The lifting arm of a microplate stacker has its screw and motor on the front of a bulkhead, and 500 covers a year must enclose them. With x from the centreline, y back from the housing's front face and z from the bench, the bulkhead lies from y 18 to 24, is 168 mm wide and reaches z 357, and offers fixing points at x ±75, z 200 and 345, reached from behind. The motor fills x -55 to -13, y -24.5 to 17.5 and z 295 to 318, on a shelf that fills x -56 to -12, y -25 to 18 and z 287 to 295; a beam 24 mm wide comes out through the cover on the centreline, moves between z 162 and 257 and carries cables on top, and the arm's own cover starts at y -35. Below, a carrier passes out to x ±67.4 with plates that reach x ±63.9 and z 153.4, and the surface is wiped with 70% ethanol.

The motor stands well forward but only near the middle. So the cover has a central tower 124 mm wide that reaches y -33.5, with shoulders set back to about y -10. The tower clears the motor by about 2 mm and the corner of its shelf by about 1.1 mm inside, and the arm's cover by 1.5 mm outside.

Bending would not give this stepped, curved front, so it is an ABS moulding with walls of 2.5 mm, up to 3 mm on the tower's slanted sides, painted afterwards. It draws along y. Sides and top have 1° of draft, and the openings widen toward the front, so nothing is undercut.

The beam's slot is 32 mm wide, which leaves about 4 mm on each side. It ends at z 294, 37 mm over the beam's highest position, for the cables. Below, the cover stands on either side of the carrier's opening down to z 118.

Four hollow bosses run from the bulkhead to the front wall. Tapping screws of 16 mm pass the 6 mm bulkhead and bite 10 mm.

The part in CadQuery (millimetres):

```python
"""Front cover."""

from math import hypot, radians, tan
import cadquery as cq

COVER_X = 87
COVER_Z = 118
FRONT_TOP = 360
WALL = 2.5
DRAFT = 1
GATE_Z = 155
PLATE_T = 6
FRONT_Y = 24
ARM_TOP = 293
SIDES = (1, -1)


def both_halves(*half):
    return [*half, *[(-u, v) for u, v in reversed(half)]]


def front_opening():
    """The opening for the arm and the gate, wider towards the front by the draft."""
    depth = 60
    d = depth * tan(radians(DRAFT))
    run, rise = 71 - 63, GATE_Z - 144
    slant = hypot(run, rise)
    back = both_halves(
        (100, 100),
        (100, COVER_Z),
        (71, COVER_Z),
        (71, 144),
        (63, GATE_Z),
        (15, GATE_Z),
        (15, ARM_TOP),
    )
    fore = both_halves(
        (100 + d, 100 - d),
        (100 + d, COVER_Z + d),
        (71 + d, COVER_Z + d),
        (71 + d, 144 + d * (slant - rise) / run),
        (63 + d * (slant - run) / rise, GATE_Z + d),
        (15 + d, GATE_Z + d),
        (15 + d, ARM_TOP + d),
    )
    return (
        cq.Workplane("XZ", origin=(0, FRONT_Y, 0))
        .polyline(back)
        .close()
        .workplane(offset=depth)
        .polyline(fore)
        .close()
        .loft(ruled=True)
    )


def front_form(inset=0):
    x, top, lean = COVER_X - inset, FRONT_TOP - inset, tan(radians(DRAFT))
    half = [(62 - inset, -28 + inset), (66 - inset, -11 + inset), (x - 32 * lean, -8 + inset), (x, FRONT_Y)]
    corners = both_halves(*half)
    plan = (
        cq.Workplane("XY", origin=(0, 0, COVER_Z - inset))
        .moveTo(*corners[-1])
        .threePointArc((0, -33.5 + inset), corners[0])
    )
    for corner in corners[1:-1]:
        plan = plan.lineTo(*corner)
    form = plan.close().extrude(FRONT_TOP)
    form = form.edges("|Z").filter(lambda e: e.Center().y < -20).fillet(5 - inset)
    form = form.edges("|Z").filter(lambda e: abs(abs(e.Center().x) - half[1][0]) < 0.01).fillet(2 + inset)
    form = form.edges("|Z").filter(lambda e: abs(e.Center().x) > 80 and e.Center().y < 0).fillet(3 - inset)

    above = (
        cq.Workplane("YZ")
        .polyline([(-50, top - (FRONT_Y + 50) * lean), (50, top + (50 - FRONT_Y) * lean), (50, 2 * top), (-50, 2 * top)])
        .close()
        .extrude(100, both=True)
    )
    form = form.cut(above)
    if not inset:
        form = form.faces(">Z").edges().filter(lambda e: e.Center().y < FRONT_Y - 1).fillet(1.5)
        form = form.cut(front_opening())
    return form


def bosses(places, form):
    """Bosses for tapping screws, from the bulkhead to the cover's wall."""
    end = FRONT_Y - PLATE_T
    boss = (
        cq.Workplane("XY")
        .polyline([(1.7, end), (4.2, end), (4.6, end - 45), (1.3, end - 45)])
        .close()
        .revolve(360, (0, 0, 0), (0, 1, 0))
    )
    return [boss.translate((x, 0, z)).intersect(form) for x, z in places]


hollow = front_form(WALL)
result = front_form().cut(hollow)
for boss in bosses([(s * 75, z) for s in SIDES for z in (200, 345)], hollow):
    result = result.union(boss)
```
